The white front of a humanoid's torso: it covers the frame, and visitors look straight at it, so no screws may show from the front.

Datum: waist axis and floor; x forward, y sideways.

- The frame's front panel lies at x = 67. M3 screws come through it from inside at y = ±74, z = 1255 and 1367.
- A back shell meets it at x = 0. Its half width there is 126 mm at z = 1160, 170 at 1280, 176 at 1335 and 166 at 1385.
- One M3 screw a side, at x = -12, y = ±134, z = 1182, comes through the back shell and needs a thread here. It points inward and 22 degrees upward.
- Below, a belly plate's edge runs from y = ±108, z = 1161 to y = ±20, z = 1208, round a window whose rim is 88 mm across, centred at z = 1175.
- Arms, 80 mm thick, leave at z = 1345. Lifting eyes stand at y = ±136 and reach z = 1438.
- A neck, 72 mm across, rises near x = -9.

Five a year.

This is a large curved skin with almost no load. A forming mould would cost far more than five shells a year, so I print it in PA12 and paint it white. A 3 mm wall holds its shape over this width.

To hide the screws, four 12 mm bosses run from the skin back to the front panel and hold melted-in M3 inserts. The screws come from inside. Low on each side a tab, 7 mm thick, reaches behind the back shell and takes the flank screw, which closes the seam.

The arm openings, shared with the back shell, are 156 × 216 mm, far more than an 80 mm arm needs. Their top lies at z = 1446, so the lifting eyes stand in the opening and stay in reach. The neck hole, shared as well, is 92 mm. A neckline and a centre furrow, 1.4 mm deep, break up the surface and leave 1.6 mm of wall.

The model, in FreeCAD:

```python
"""Chest shell."""

import math
import FreeCAD as App
import Part
from FreeCAD import Vector

FRAME_X = 65
PANEL_T = 2
TOP_Z = 1424
SHELL_T, SEAM, HEM_Z = 3, 0.4, 1155
TORSO = [(1040, 84, 100, 120), (1100, 104, 114, 128), (1160, 126, 128, 136), (1220, 150, 141, 146), (1280, 170, 152, 151), (1335, 176, 156, 149),
         (1385, 166, 143, 136), (1474, 140, 116, 113)]
TORSO_DOME, TORSO_FULL = 50, (2.15, 2.4)
ARM_HOLE = (-6, 1338, 78, 108)  # centre and half axes
NECK_HOLE_D = 92
BELLY = [(0, 1048), (15, 1050), (20, 1075), (30, 1104), (50, 1131), (78, 1150), (108, 1161)]  # its lower edge, y and z
BELLY_TOP, NOTCH = (20, 1208), (36, 1256)  # the seam's upper end; half width and apex of the gap above the window
WINDOW_Z, WINDOW_D, WINDOW_RIM, WINDOW_X = 1175, 68, 6, 141
WINDOW_TILT = 9
COLLAR_V = (62, 1408)  # half width and point of the neckline
CHEST_BOSSES = [(y, z) for y in (-74, 74) for z in (1255, 1367)]
FLANK_SCREW, FLANK_TILT = (-12, 134.2, 1182), 22  # under each arm it closes the seam
FLANK_TAB, FLANK_GRIP = (27, 12, 7), 3.5  # the chest's tab behind it


def outline(corners, x):
    """A polygon seen from the front: y and z."""
    points = [Vector(x, y, z) for y, z in corners]
    return Part.Face(Part.makePolygon(points + points[:1]))


def both_ways(points):
    return points + [(-p[0], *p[1:]) for p in points[::-1] if p[0]]


def spline(points, start, end):
    """A cubic curve through points at the parameters 0, 1, 2 and so on, with the given derivatives at its ends."""
    last = len(points) - 1
    steps = [(points[0] + start / 3, 0)]
    for i in range(1, last):
        before = 1 / 4 if i == 1 else 1 / 6
        after = 1 / 4 if i == last - 1 else 1 / 6
        value, factor = steps[-1]
        pivot = 1 - before - after - before * factor
        steps.append(((points[i] - value * before) / pivot, after / pivot))
    poles = [points[-1], points[-1] - end / 3]
    for value, factor in steps[:0:-1]:
        poles.append(value - poles[-1] * factor)
    poles += [steps[0][0], points[0]]
    curve = Part.BSplineCurve()
    curve.buildFromPolesMultsKnots(poles[::-1], [4] + [1] * (last - 1) + [4], [float(k) for k in range(last + 1)], False, 3)
    return curve.toShape()


def section(z, half, back, front):
    """The torso's outline at height z. TORSO_FULL: 2 an ellipse, 6 nearly square; (front, back)."""
    edges = []
    for high, power in zip((front, -back), TORSO_FULL):
        turns = [k * math.pi / 200 for k in range(201)]
        fine = [Vector(high * (math.sin(t) ** (2 / power) if 0 < k < 200 else 0),
                       -half * math.copysign(abs(math.cos(t)) ** (2 / power), math.cos(t)), z) for k, t in enumerate(turns)]
        run = [0]
        for a, b in zip(fine, fine[1:]):
            run.append(run[-1] + (b - a).Length)
        points = [fine[0]]
        for k in range(1, 12):
            s = run[-1] * k / 12
            i = max(j for j in range(200) if run[j] <= s)
            points.append(fine[i] + (fine[i + 1] - fine[i]) * ((s - run[i]) / (run[i + 1] - run[i])))
        points.append(fine[-1])
        way = Vector(math.copysign(run[-1] / 12, high), 0, 0)
        edges.append(spline(points, way, way * -1))
    return Part.Wire(edges)


def domed(row, depth):
    """Rows that close an end in a dome, from its tip back."""
    z, half, back, front = row
    return [(z - depth * (1 - math.sqrt(1 - f * f)), half * f, back * f, front * f)
            for f in (0.12, 0.2, 0.3, 0.4, 0.5, 0.6, 0.7, 0.8, 0.87, 0.93)]


def even(rows, count):
    """Rows at even steps, on curves that pass through the given ones and never overshoot them."""
    steps = [math.hypot(b[0] - a[0], max(abs(v - u) for u, v in zip(a[1:], b[1:]))) for a, b in zip(rows, rows[1:])]
    rates = [[(v - u) / h for u, v in zip(a, b)] for a, b, h in zip(rows, rows[1:], steps)]
    slopes = [rates[0], *([2 * p * q / (p + q) if p * q > 0 else 0 for p, q in zip(a, b)] for a, b in zip(rates, rates[1:])), rates[-1]]
    out = []
    for i in range(count):
        s, k = i * sum(steps) / (count - 1), 0
        while k < len(steps) - 1 and s > steps[k]:
            s, k = s - steps[k], k + 1
        t, h = s / steps[k], steps[k]
        out.append([(1 + 2 * t) * (1 - t) ** 2 * a + t * (1 - t) ** 2 * h * p + t * t * (3 - 2 * t) * b + t * t * (t - 1) * h * q
                    for a, b, p, q in zip(rows[k], rows[k + 1], slopes[k], slopes[k + 1])])
    return out


def torso_skin(wall=0):
    """A smooth solid that runs up through the torso's rows. With wall: the room inside it."""
    rows = [(z - (1 if wall and k == 0 else 0), half, back, front) for k, (z, half, back, front) in enumerate(TORSO)]
    inner = []
    for k, r in enumerate(rows):
        a, b = rows[max(k - 1, 0)], rows[min(k + 1, len(rows) - 1)]
        inner.append((r[0], *[r[i] - wall * math.hypot(1, (b[i] - a[i]) / (b[0] - a[0])) for i in (1, 2, 3)]))
    tip = inner[-1]
    rows = inner[:-1] + domed((tip[0] - wall, *tip[1:]), TORSO_DOME - wall)[::-1]
    return Part.makeLoft([section(*r) for r in even(rows, 24)], True, False, False, 8)


def shell_half(way, corners, bosses):
    """The skin's wall on one side of the seam, inside an outline seen from the front, with its bosses."""
    room = torso_skin(SHELL_T)
    for y, z in bosses:
        room = room.cut(Part.makeCylinder(6, 110, Vector(way * (FRAME_X + PANEL_T), y, z), Vector(way, 0, 0)))
    shell = outline(both_ways(corners), way * SEAM / 2).extrude(Vector(way * 200, 0, 0))
    return shell.common(torso_skin()).cut(room)


def arm_and_neck_holes():
    x, z, wide, high = ARM_HOLE
    tools = []
    for way in (1, -1):
        centre = Vector(x, way * 92, z)
        opening = Part.Ellipse(centre + Vector(0, 0, high), centre + Vector(wide, 0, 0), centre)
        tools.append(Part.Face(Part.Wire([opening.toShape()])).extrude(Vector(0, way * 100, 0)))
    tools.append(Part.makeCylinder(NECK_HOLE_D / 2, 60, Vector(-8, 0, TOP_Z + 60), Vector(0, 0, -1)))
    return tools


def insert_holes(spots):
    return [Part.makeCylinder(2, 9, Vector(FRAME_X + PANEL_T, y, z), Vector(1, 0, 0)) for y, z in spots]


def flank_faces():
    """Where the heads of the flank screws lie."""
    x, y, z = FLANK_SCREW
    return [App.Placement(Vector(x, way * y, z), App.Rotation(Vector(1, 0, 0), -way * (90 + FLANK_TILT))) for way in (1, -1)]


def flank_tab():
    """The tab under a flank screw, whose head lies at the origin."""
    reach, width, thick = FLANK_TAB
    r, z = width / 2, -FLANK_GRIP - thick
    slot = Part.Wire([
        Part.LineSegment(Vector(0, -r, z), Vector(reach, -r, z)).toShape(),
        Part.Arc(Vector(reach, -r, z), Vector(reach + r, 0, z), Vector(reach, r, z)).toShape(),
        Part.LineSegment(Vector(reach, r, z), Vector(0, r, z)).toShape(),
        Part.Arc(Vector(0, r, z), Vector(-r, 0, z), Vector(0, -r, z)).toShape(),
    ])
    tab = Part.Face(slot).extrude(Vector(0, 0, thick))
    tab = tab.fuse(Part.makeCylinder((width - 1) / 2, SHELL_T / 2, Vector(reach - 3, 0, -FLANK_GRIP)))
    return tab.cut(Part.makeCylinder(2, thick, Vector(0, 0, z)))


def seam_z(y):
    """Height of the seam between chest and belly plate."""
    (y0, z0), (y1, z1) = BELLY[-1], BELLY_TOP
    return z0 + (y - y0) * (z1 - z0) / (y1 - y0)


half, apex = NOTCH
lower = [(0, apex), (half + 8, seam_z(half + 8) + 1.5), (BELLY[-1][0], BELLY[-1][1] + 1.5), (200, HEM_Z), (200, 1500), (0, 1500)]
wall = shell_half(1, lower, CHEST_BOSSES)

# the neckline, and the furrow down the chest
crease = outline(both_ways([(0, apex - 10), (1.8, apex - 10), (1.8, COLLAR_V[1]), (COLLAR_V[0], 1452), (COLLAR_V[0], 1500), (0, 1500)]),
                 20).extrude(Vector(160, 0, 0))
crease = crease.cut(torso_skin(1.4))

chest = wall
for tool in arm_and_neck_holes():
    chest = chest.cut(tool)
chest = chest.cut(crease)

tilt = math.radians(WINDOW_TILT)
window_dir = Vector(math.cos(tilt), 0, -math.sin(tilt))
chest = chest.cut(Part.makeCylinder((WINDOW_D + 2 * WINDOW_RIM + 11) / 2, 50, Vector(WINDOW_X, 0, WINDOW_Z) - window_dir * 30, window_dir))
for tool in insert_holes(CHEST_BOSSES):
    chest = chest.cut(tool)

tab = flank_tab()
for face in flank_faces():
    chest = chest.fuse(tab.transformed(face.toMatrix()))

result = chest.removeSplitter()
Part.show(result)
```
